- Centres and clamps one end of a ribbon spool on a driven spindle. Two face each other on each spindle, tightened by hand.
- Spindle: M12 thread. It stops 4 mm short of a shoulder, against which the inner one seats.
- Spool: bore 16 mm, 125 mm wide, up to 3.5 kg. Its end face is flat.
- Load: half the spool's weight, 17 N, and about 0.1 N m from the ribbon's pull.
- Spools are changed often and must not be scored.
- Dry indoor air.
- Yearly need: 400, that is 20 for each machine.

Four hundred a year is still a bar-turning job; a threaded mould would not pay. Acetal turns cleanly, runs smoothly on a steel thread and is soft enough not to score the spool.

The nose tapers from 22 to 14 mm over 8 mm. A 16 mm bore therefore seats 2 mm up the taper, with room for bores that vary. Behind it a rim of 32 mm diameter and 10 mm length gives the fingers a hold.

The M12 thread runs right through. At the rim end it is relieved to 12.5 mm for 4 mm, so that the inner cone reaches the shoulder past the end of the spindle's thread. 14 mm of thread remain, plenty for a hand-tight clamp. The thinnest place is the tip, 1 mm over the thread; it carries little, because the spool bears further back. Two chuckings and a tap finish it.

CAD program (CadQuery, mm):

```python
"""Spool cone."""

import cadquery as cq

SPINDLE_D = 12
CONE_D = 32
CONE_L = 18
CONE_TAPER = (22, 14, 8)
THREAD_RUNOUT = 4

wide, narrow, taper = CONE_TAPER

cone = (
    cq.Workplane("XZ")
    .polyline([
        (0, 0),
        (CONE_D / 2, 0),
        (CONE_D / 2, CONE_L - taper),
        (wide / 2, CONE_L - taper),
        (narrow / 2, CONE_L),
        (0, CONE_L),
    ])
    .close()
    .revolve(360, (0, 0, 0), (0, 1, 0))
)
cone = cone.faces(">Z").workplane().hole(SPINDLE_D)  # M12
cone = cone.faces("<Z").workplane().hole(SPINDLE_D + 0.5, THREAD_RUNOUT)

result = cone
```
